- Leads a finger's closing tendon from the round hub into the link, and anchors the opening tendon. Origin on the hinge pin, X along the finger, Z toward the pad.
- Closing tendon: 1 mm braid, comes off the hub falling at 29° to X, steepening to about 46° as the finger closes fully, and must run on along X at z 4.75. Up to 740 N.
- It then enters a nylon tube, 1.8 outside, 1.4 bore, that starts at x 19.5.
- Opening tendon: tied to a flanged post that an M2.5 × 8 screw clamps at x 13.5, on a face at z −4.2, from the back. The post takes 3.2 of the screw. Up to 355 N.
- The link is printed resin that bears about 45 MPa; this part is set into it from the pad's side.
- Room: a spring pocket ends at x 6.2, a circuit board covers everything above z 6.2 from x 10.5 on, the pad lies at z 7, and a lead passes 3.5 to one side.
- 60 a year.

A line under 740 N would cut into resin wherever it bends, so it bends on metal here. 7075 is milled from bar and hard-anodised against wear.

The mouth is a trumpet of 3 mm radius that opens to 45°, which covers all but the last degree of the line's swing. It runs into a 1.4 mm bore, then a 1.9 mm socket, 2 deep, for the tube. Straightening the line from 46° pushes the part toward the pad with 2 × 740 × sin 23° = 580 N. So the body is a deep block, 13 long, 5 wide and over 10 high, and its bonded flanks carry that at about 2.2 MPa.

The board limits the top to z 6.15, where the trumpet would break out. A small crest ahead of the board's end rises to 6.95 and closes it, just where the line presses.

The anchor's M2.5 thread goes 5.5 deep from the lower face. Its drilling ends 1.3 mm under the tendon's bore.

The model, in build123d:

```python
"""Hub fairlead. Turns the flexor from the hub into the link, and carries the extensor's anchor."""

import math
from collections import namedtuple
from build123d import *

def polar(r, angle, centre=(0, 0)):
    return centre[0] + r * math.cos(math.radians(angle)), centre[1] + r * math.sin(math.radians(angle))


PCB_T = 0.8
TENDON_W = 4.75
BACK_Z = -6.5
FACE_Z = 7
PAD_X = 8.5
PROXIMAL_L = 62
EXTENSOR_ANCHOR_X = 13.5
ANCHOR_SINK = 2.3
ANCHOR_THREAD = 5.5
ANCHOR_SPARE = 1.8  # pitches drilled past an anchor's thread, which ends under the flexor's bore
HUB_FAIRLEAD, LINK_FAIRLEAD = [(PAD_X, 2.5), (21.5, 2.5)], [(47, 1.8), (PROXIMAL_L, 1.8)]
FAIRLEAD_BORE = 1.4
FAIRLEAD_R = 3
TRUMPET_ANGLE = 45
FAIRLEAD_TOP = FACE_Z - PCB_T - 0.05
SHEATH_D = 1.8
SHEATH_SOCKET = 2
PROXIMAL_BOARD = (10.5, 57.5)
GLUE = 0.05
PITCH = {1.6: 0.35, 2: 0.4, 2.5: 0.45, 3: 0.5, 4: 0.7, 6: 1}
UP = (0, 0, 1)
Bore = namedtuple("Bore", "at along d depth kind sink blind spare", defaults=("drill", 0, False, 0))


def tapped(at, along, d, depth, blind=False, spare=3):
    return Bore(at, along, d, depth, "tap", 0, blind, spare)


def pilot_depth(hole):
    """A blind thread is drilled deeper by its spare pitches, a blind reamed hole by 0.6."""
    if not hole.blind:
        return hole.depth
    return hole.depth + (hole.spare * PITCH[hole.d] if hole.kind == "tap" else 0.6 if hole.kind == "ream" else 0)


def drill(holes):
    """Cuts holes into the piece that is being built."""
    for hole in holes:
        r = hole.d / 2
        points = [(0, 0), (hole.sink / 2, 0), (r, hole.sink / 2 - r)] if hole.sink else [(0, 0), (r, 0)]
        points.append((r, hole.depth))
        if hole.blind and hole.kind == "tap":
            core = r - PITCH[hole.d] / 2
            points += [(core, hole.depth), (core, pilot_depth(hole)), (0, pilot_depth(hole) + 0.6 * core)]
        elif hole.blind and hole.kind == "ream":
            points += [(r - 0.1, hole.depth), (r - 0.1, pilot_depth(hole)), (0, pilot_depth(hole))]
        else:
            points.append((0, hole.depth + (0.6 * r if hole.blind and hole.kind == "drill" else 0)))
        add(Plane(hole.at, z_dir=hole.along) * turned(points), mode=Mode.SUBTRACT)


def turned(profile):
    """A solid of revolution about Z from its (radius, z) corners."""
    with BuildPart() as p:
        with BuildSketch(Plane.XZ):
            Polygon(*profile, align=None)
        revolve(axis=Axis.Z)
    return p.part


def block(xs, ys, zs, mode=Mode.ADD):
    with Locations((sum(xs) / 2, sum(ys) / 2, sum(zs) / 2)):
        Box(abs(xs[1] - xs[0]), abs(ys[1] - ys[0]), abs(zs[1] - zs[0]), mode=mode)


EXTENSOR_ANCHOR = (EXTENSOR_ANCHOR_X, 0, BACK_Z + ANCHOR_SINK)
TRUMPET_L = FAIRLEAD_R * math.sin(math.radians(TRUMPET_ANGLE))
SHEATH_X = (HUB_FAIRLEAD[-1][0] - SHEATH_SOCKET, LINK_FAIRLEAD[0][0] + SHEATH_SOCKET)
anchor_thread = lambda spot: tapped(spot, UP, 2.5, ANCHOR_THREAD, True, ANCHOR_SPARE)
tendon_bore = lambda x, way, depth, d=FAIRLEAD_BORE, kind="drill": Bore((x, 0, TENDON_W), (way, 0, 0), d, depth, kind)
HUB_FAIRLEAD_HOLES = [tendon_bore(PAD_X, 1, SHEATH_X[0] - PAD_X), tendon_bore(HUB_FAIRLEAD[-1][0], -1, SHEATH_SOCKET, SHEATH_D + 2 * GLUE, "flat"), anchor_thread(EXTENSOR_ANCHOR)]


def fairlead_plan(corners, play=0):
    with BuildSketch() as s:
        Polygon(*[(x, -y) for x, y in corners], *corners[::-1], align=None)
        if play:
            offset(amount=play, kind=Kind.INTERSECTION, mode=Mode.REPLACE)
    return s.sketch


corners = HUB_FAIRLEAD
foot = EXTENSOR_ANCHOR[2]
face_z = FACE_Z
board_end = PROXIMAL_BOARD[0]
holes = HUB_FAIRLEAD_HOLES

mouth, r = Plane(holes[0].at, z_dir=holes[0].along), FAIRLEAD_BORE / 2
with BuildPart() as trumpet:
    with BuildSketch(Plane.XZ):
        with BuildLine():
            rim = polar(FAIRLEAD_R, 180 + TRUMPET_ANGLE, (r + FAIRLEAD_R, TRUMPET_L))
            Polyline(rim, (0, 0), (0, TRUMPET_L), (r, TRUMPET_L))
            TangentArc((r, TRUMPET_L), rim, tangent=(0, -1))
        make_face()
    revolve(axis=Axis.Z)
with BuildPart() as p:
    extrude(Pos(0, 0, foot) * fairlead_plan(corners), FAIRLEAD_TOP - foot)
    block((mouth.origin.X, board_end - 0.3 * mouth.z_dir.X), (-corners[0][1], corners[0][1]), (FAIRLEAD_TOP, face_z - GLUE))
    add(mouth * trumpet.part, mode=Mode.SUBTRACT)
    drill(holes)

result = p.part
```
